In a robot's upper arm this piece holds the drive that twists the forearm, and joins it to two side plates whose inner faces are 62 mm apart, 34 mm wide, with M4 screw holes 11.5 mm and 3 mm dowel holes 5.1 mm either side of their middle. The drive, centred between them, has a 45 mm nose 18 mm long in front of a 58 mm flange, is held by six M2.5 screws on a 54 mm circle, and has two M2 screw heads of 3.8 mm standing up on the same circle; a sleeve round the arm, 76 mm clear inside, is fastened by two M3 screws 9 mm either side of the middle and 33 mm above the axis. Twisting peaks at 15 N m, a level forearm adds 4 N m of bending, and 60 are needed a year.

The side plates meet this piece at its edges, so those edges must be square and threaded, and the drive's seat must be round. It is milled from 6061 plate, with a 45.05 mm bore. A laser cut would leave the edges slightly tapered.

Thickness is 8 mm. That puts 2 mm of metal on each side of an M4 thread in the edge, and counterbores for the drive's screws still leave 5.4 mm under the heads. Two 4 mm holes swallow the drive's M2 heads and also clock it.

The peak twist pushes each side plate with 15 / 0.062 = 240 N. Two M4 screws, tightened to 3 kN each, grip a plate with about 2 x 3000 x 0.15 = 900 N, so friction holds that. But screws in clearance holes don't set a plate's exact place, so each edge has seats for a round dowel and a diamond pin. The diamond pin forgives small errors in the distance between the holes. The top edge rises to 33 mm for the sleeve's two M3 threads.

The part in build123d (millimetres):

```python
"""Twist mount."""

import math
from collections import namedtuple
from build123d import *

X, Y, Z = Vector(1, 0, 0), Vector(0, 1, 0), Vector(0, 0, 1)
PITCH = {2: 0.4, 2.5: 0.45, 3: 0.5, 4: 0.7, 5: 0.8, 6: 1, 8: 1.25, 12: 1.75, 16: 2}
TAP_DRILL = {2: 1.6, 2.5: 2.05, 3: 2.5, 4: 3.3, 5: 4.2, 6: 5, 8: 6.8, 12: 10.2}
CLEARANCE = {2: 2.4, 2.2: 2.6, 2.5: 2.9, 2.9: 3.4, 3: 3.4, 4: 4.5, 5: 5.5, 6: 6.6, 8: 9}
COUNTERBORE = {2: 4.2, 2.2: 4.8, 2.5: 5.3, 2.9: 6.2, 3: 6.2, 4: 7.5}
SUNK_HEAD = 2.24  # ISO 10642: head over thread
DOWEL = 3
DOWEL_IN = 4.5
DIAMOND_SHANK = 4
PIN_PRESS = 0.02  # a dowel's hole is reamed so much under
ELBOW_MOUNT_PCD = 54
ELBOW_NOSE_D = 45
PLATE_T = 8
ELBOW_SEAT = ELBOW_NOSE_D + 0.05
SIDE_FACE = 31
SIDE_HALF = 17
TWIST_MOUNT_SCREWS = 11.5
TWIST_MOUNT_DOWELS = 5.1
TWIST_MOUNT_TOP = 33
SLEEVE_SCREW_Y = 9
ELBOW_RING_R = 30.5


def facing(origin, z_dir, x_dir=None):
    return Plane(origin, x_dir=x_dir, z_dir=z_dir).location


def mirrored(half):
    """A closed outline from its half at +x."""
    return [*half, *((-u, v) for u, v in reversed(half) if u)]


def polar(r, angle, z=0):
    return Vector(r * math.cos(math.radians(angle)), r * math.sin(math.radians(angle)), z)


def circle_of(count, d, z, first=0):
    return [polar(d / 2, first + 360 * k / count, z) for k in range(count)]


def grid(xs, ys, zs):
    return [Vector(x, y, z) for x in xs for y in ys for z in zs]


def both(size):
    return -size, size


Holes = namedtuple("Holes", "spots way d depth through thread tap recess sink reamed", defaults=(True, 0, 0, (0, 0), 0, False))


def tapped(size, spots, way, engaged):
    tap = round(engaged + 1.5 * PITCH[size] + 0.1, 1)
    return Holes(spots, way, TAP_DRILL[size], round(tap + 1.5 * PITCH[size] + 0.1, 1), False, size, tap)


def clear(size, spots, way, thick, bored=0, sunk=False, below=0):
    """below: how far under the face a countersunk head lies."""
    return Holes(spots, way, CLEARANCE[size], thick, recess=(COUNTERBORE[size], bored) if bored else (0, 0), sink=SUNK_HEAD * size * sunk + 2 * below)


def dowel_seats(name, spots, way, thick=0):
    """Holes that a round dowel and, at a second spot, a diamond pin are pressed into; blind, if no thickness is given."""
    return {f"{kind} {name}": Holes([spot], way, d - PIN_PRESS, thick or DOWEL_IN + 1, bool(thick), reamed=True) for kind, d, spot in zip(("dowel", "diamond"), (DOWEL, DIAMOND_SHANK), spots)}


def drill(*groups):
    """Cuts groups of holes in the part that is being built."""
    for holes in groups:
        with Locations(*(facing(spot, -holes.way) for spot in holes.spots)):
            for d, depth in ((holes.d, holes.depth), (holes.thread, holes.tap), holes.recess):
                if d:
                    Cylinder(d / 2, depth, align=(Align.CENTER, Align.CENTER, Align.MAX), mode=Mode.SUBTRACT)
            if holes.sink:
                Cone(holes.d / 2, holes.sink / 2, (holes.sink - holes.d) / 2, align=(Align.CENTER, Align.CENTER, Align.MAX), mode=Mode.SUBTRACT)


def elbow_mount_holes(turn=0):
    return dict(mount=clear(2.5, circle_of(6, ELBOW_MOUNT_PCD, PLATE_T, turn), -Z, PLATE_T, 2.6), clock=Holes(circle_of(2, ELBOW_MOUNT_PCD, PLATE_T, 90 + turn), -Z, 4, PLATE_T))


TWIST_MOUNT_HOLES = elbow_mount_holes() | {f"side {side}": tapped(4, grid([side * SIDE_FACE], both(TWIST_MOUNT_SCREWS), [PLATE_T / 2]), -side * X, 6) for side in both(1)} | dict(
    sleeve=tapped(3, grid(both(SLEEVE_SCREW_Y), [TWIST_MOUNT_TOP], [PLATE_T / 2]), -Y, 5)) | {
    title: holes for side in both(1) for title, holes in dowel_seats(side, grid([side * SIDE_FACE], both(TWIST_MOUNT_DOWELS), [PLATE_T / 2]), -side * X).items()}


def plate(sketch, thick, *holes):
    with BuildPart() as piece:
        extrude(sketch, amount=thick)
        drill(*holes)
    return piece.part


def twist_mount_outline():
    with BuildSketch() as mount:
        Polygon(*mirrored([(9, -ELBOW_RING_R), (SIDE_FACE, -SIDE_HALF), (SIDE_FACE, SIDE_HALF), (SLEEVE_SCREW_Y + 5, TWIST_MOUNT_TOP)]), align=None)
        fillet(mount.vertices(), 2)
        Circle(ELBOW_SEAT / 2, mode=Mode.SUBTRACT)
    return mount.sketch


result = plate(twist_mount_outline(), PLATE_T, *TWIST_MOUNT_HOLES.values())
```
